This strut joins a lower to an upper corner block in a drone's welded frame. The joint centres are 730.5 mm apart on a line that climbs at 48.8°. It lands below on a level face 32 mm above the lower centre, and above on an upright face 48 mm short of the upper centre.

Two thin covers lie against it in planes 19.05 mm from its axis, 53° apart round it. The first stands upright, and seen from its side the strut climbs to the right; the second is turned toward the strut's underside. M4 screws hold the first at 146, 365 and 584 mm from the lower centre, and the second at 88, 234, 380 and 526 mm. Rotor lift puts 1.9 kN along the strut. A hard landing adds bending through the lower block, which has yet to be measured. We need 240 a year of this hand, for outdoor use, and the frame is heat-treated once welded.

The two cover planes both touch a round tube of 38.1 mm, whatever the angle between them, so a round section suits better than a square one. It is 6061, for welding and the heat treatment that follows.

The ends are mitred to the blocks' faces: 41.2° off square below and 48.8° above, with 615 mm between the cuts along the axis.

Lift alone would allow a very thin wall, as 1.9 kN on 502 mm² is 4 MPa. The landing's bending decides, so I take 4.8 mm. That gives a section modulus of 3,730 mm³, a third more than a 3.2 mm wall, and bears about 895 N m at a yield of 240 MPa. Whether that is enough must be tested.

The wall also gives each M4 screw nearly seven turns. All seven holes, in two rows 53° apart, are drilled to 3.3 mm before welding and tapped after heat treatment. The blocks close the tube at both ends, so the open holes must let hot gas out during welding and in the furnace, and water out after the quench.

CAD program (CadQuery, mm):

```python
"""Diagonal left."""

import math
import cadquery as cq


def sin(angle):
    return math.sin(math.radians(angle))


def cos(angle):
    return math.cos(math.radians(angle))


def tan(angle):
    return math.tan(math.radians(angle))


LOW, Z_LOW, Z_UP = 340, 712, 1262  # half the lower square; heights of the lower and upper nodes
ROOT_R, RISE = LOW * math.sqrt(2), Z_UP - Z_LOW
LOW_TOP = 32
TUBE_D, DIAGONAL_WALL, NODE_FACE = 38.1, 4.8, 48  # the last: from the upper block's centre to its upright face
TUBE_R = TUBE_D / 2
DIAGONAL_L, DIAGONAL_SLOPE = math.hypot(ROOT_R, RISE), math.degrees(math.atan2(RISE, ROOT_R))
PANEL_LEAN = math.degrees(math.atan2(LOW, RISE))
PANEL_STATIONS = (0.12, 0.32, 0.52, 0.72)
BULKHEAD_STATIONS = (0.2, 0.5, 0.8)

DIAGONAL_ENDS = (LOW_TOP / sin(DIAGONAL_SLOPE), DIAGONAL_L - NODE_FACE / cos(DIAGONAL_SLOPE))
PANEL_BEARING = math.degrees(math.acos(cos(PANEL_LEAN) / math.sqrt(2)))  # round the strut, from the first cover to the second


def diagonal_screws(stations, bearing):
    """A row of screw holes through one wall of the tube."""
    return (
        cq.Workplane("YZ", origin=(TUBE_R / 2, 0, 0))
        .pushPoints([(0, station * DIAGONAL_L) for station in stations])
        .circle(4 / 2)
        .extrude(TUBE_R)
        .rotate((0, 0, 0), (0, 0, 1), bearing)
    )


def make_diagonal_left():
    """A tube along z between two sloping ends, tapped for panel screws."""
    start, end = DIAGONAL_ENDS
    start_rise, end_rise = TUBE_D / tan(DIAGONAL_SLOPE), TUBE_D * tan(DIAGONAL_SLOPE)
    side = (
        cq.Workplane("YZ")
        .polyline([
            (-TUBE_D, start - start_rise),
            (TUBE_D, start + start_rise),
            (TUBE_D, end - end_rise),
            (-TUBE_D, end + end_rise),
        ])
        .close()
        .extrude(TUBE_D, both=True)
    )
    return (
        cq.Workplane("XY")
        .circle(TUBE_R)
        .circle(TUBE_R - DIAGONAL_WALL)
        .extrude(DIAGONAL_L)
        .intersect(side)
        .cut(diagonal_screws(BULKHEAD_STATIONS, 0))
        .cut(diagonal_screws(PANEL_STATIONS, PANEL_BEARING))
    )


result = make_diagonal_left()
```
